Seven dispensing needles have to move together from one tube rack to the next, inside a collector's carriage. Design the piece that holds them and joins each to its feed line.

Datum: first needle's axis (x = 0, y = 0), top of the carriage's floor (z = 0); y to the rear.

- Needles: stainless capillary, 3 mm outside, spaced 17.5 mm along x, tips at z −46, reaching down through a slot in the floor.
- Feed: 1.6 mm lines in 1/4-28 flat-bottom fittings, arriving from the rear. Dilute acid, 1.5 bar at most.
- Carried by a metal arm from the rear, 20 mm wide and 3 mm thick: x −28 to −8, underside at z 13, ending at y −8, with two 3.4 mm holes at x −22.5 and −13.5, y 0.
- It travels 125 mm toward −x, plus 1 mm at each end. On the way it passes over screw heads, 9.5 mm wide and 2.75 mm high, centred at y 15.
- Front wall at y −14; fittings hang down to z 30.
- Volume: 200 a year.

Polypropylene stands the acid, and its give lets the needles be pressed in without glue, so the bar is milled from PP strip, 141 × 20 × 14 mm. It weighs about 31 g, little for the arm to carry.

Each needle goes 6 mm deep into a 2.9 mm seat with a flared mouth. A blocked needle is pushed out with 0.15 N/mm² × 7.1 mm² = 1.1 N, which the press fit has to hold. From the rear, a 1/4-28 port at z 10 meets the needle's bore through a 1.5 mm passage, so a channel turns one corner and keeps little liquid.

The bar's underside runs 2 mm above the floor. That alone would strike the screw heads, so the rear lower edge is cut away, 5 mm deep and 2.5 mm high, which clears them by 1.75 mm.

At the left end a 3 mm step takes the arm flush, and its shoulder squares the bar. Two M3 threads hold it; spring washers make up for the PP's creep.

The part in build123d (millimetres):

```python
"""Needle bar, drawn in the collector's coordinates: the brief's datum lies at x 10, y 330, z 226."""

from build123d import *

UP = (0, 0, 1)
DOWN = (0, 0, -1)
RIGHT = (1, 0, 0)
FRONT = (0, -1, 0)
BACK = (0, 1, 0)
SIDES = (-1, 1)
CHANNELS = 7
PORT_D = 6.35
PORT_DRILL = 5.5
PORT_THREAD = 6
PORT_DEPTH = 8
LINE_D = 3
LINE_BORE = 1.5
RUNNERS = (-125, 0, 125)
HOOD_LOW = 223
CARRIAGE_T = 3
NEEDLE_Y = 330
NEEDLE_IN = 6
COLUMN_PITCH = 17.5
RACK_X = RUNNERS[2] / 2
COLUMNS = [(k - 3) * COLUMN_PITCH for k in range(CHANNELS)]
CHANNEL_X = [RACK_X + x for x in COLUMNS]
SHIFT_T = 3
SHIFT_ARM_X = (-18, 2)
SHIFT_BLOCK = (28.9, 20, 10)
NEEDLE_BAR_X, NEEDLE_BAR_Y, NEEDLE_BAR_Z, NEEDLE_BAR_REBATE = (SHIFT_ARM_X[0], 123), (322, 342), (228, 242), (337, 230.5)
NEEDLE_SEAT = LINE_D - 0.1
NEEDLE_MOUTH = LINE_D + 0.6
NEEDLE_PORT_Z = 236
SHIFT_FRAME_Z = HOOD_LOW + CARRIAGE_T
SHIFT_ARM_Z = SHIFT_FRAME_Z + SHIFT_T + SHIFT_BLOCK[2]


def at(point, way=UP, x=None):
    """A place whose z points along way."""
    return Location(Plane(point, x_dir=x or (BACK if abs(Vector(way).X) > 0.9 else RIGHT), z_dir=way))


def pair(apart, about=(0, 0)):
    return [(about[0] + s * apart / 2, about[1]) for s in SIDES]


def block(x0, x1, y0, y1, z0, z1, mode=Mode.ADD):
    with Locations(((x0 + x1) / 2, (y0 + y1) / 2, (z0 + z1) / 2)):
        Box(abs(x1 - x0), abs(y1 - y0), abs(z1 - z0), mode=mode)


def stub(d, length, points=((0, 0, 0),), way=UP, mode=Mode.ADD):
    """Cylinders that start at the points and run along way."""
    with Locations(*[at(p, way) for p in points]):
        Cylinder(d / 2, length, align=(Align.CENTER, Align.CENTER, Align.MIN), mode=mode)


def drill(d, depth, points=((0, 0, 0),), way=UP):
    stub(d, depth, points, way, Mode.SUBTRACT)


def port(points, way):
    drill(PORT_D, PORT_THREAD, points, way)
    drill(PORT_DRILL, PORT_DEPTH, points, way)


def on(z, points):
    return [(x, y, z) for x, y in points]


NEEDLE_BAR_SCREWS = pair(9, (sum(SHIFT_ARM_X) / 2, NEEDLE_Y))
NEEDLE_SEATS = [(x, NEEDLE_Y, NEEDLE_BAR_Z[0]) for x in CHANNEL_X]
NEEDLE_PORTS = [(x, NEEDLE_BAR_Y[1], NEEDLE_PORT_Z) for x in CHANNEL_X]
NEEDLE_WAYS = (NEEDLE_BAR_Y[1] - NEEDLE_Y + 1, NEEDLE_PORT_Z - NEEDLE_BAR_Z[0] + 1)  # depths from a port and from a seat

low, top = NEEDLE_BAR_Z
with BuildPart() as bar:
    block(*NEEDLE_BAR_X, *NEEDLE_BAR_Y, low, top)
    block(*SHIFT_ARM_X, *NEEDLE_BAR_Y, SHIFT_ARM_Z, top, Mode.SUBTRACT)  # its shoulder squares the bar on the arm
    block(*NEEDLE_BAR_X, NEEDLE_BAR_REBATE[0], NEEDLE_BAR_Y[1], low, NEEDLE_BAR_REBATE[1], Mode.SUBTRACT)  # passes over the carriage's screws
    drill(3, top - low, on(low, NEEDLE_BAR_SCREWS))  # M3
    port(NEEDLE_PORTS, FRONT)
    drill(LINE_BORE, NEEDLE_WAYS[0], NEEDLE_PORTS, FRONT)
    drill(LINE_BORE, NEEDLE_WAYS[1], NEEDLE_SEATS)
    with Locations(*[at(p, DOWN) for p in NEEDLE_SEATS]):
        CounterSinkHole(NEEDLE_SEAT / 2, NEEDLE_MOUTH / 2, NEEDLE_IN, 90)

result = bar.part
```
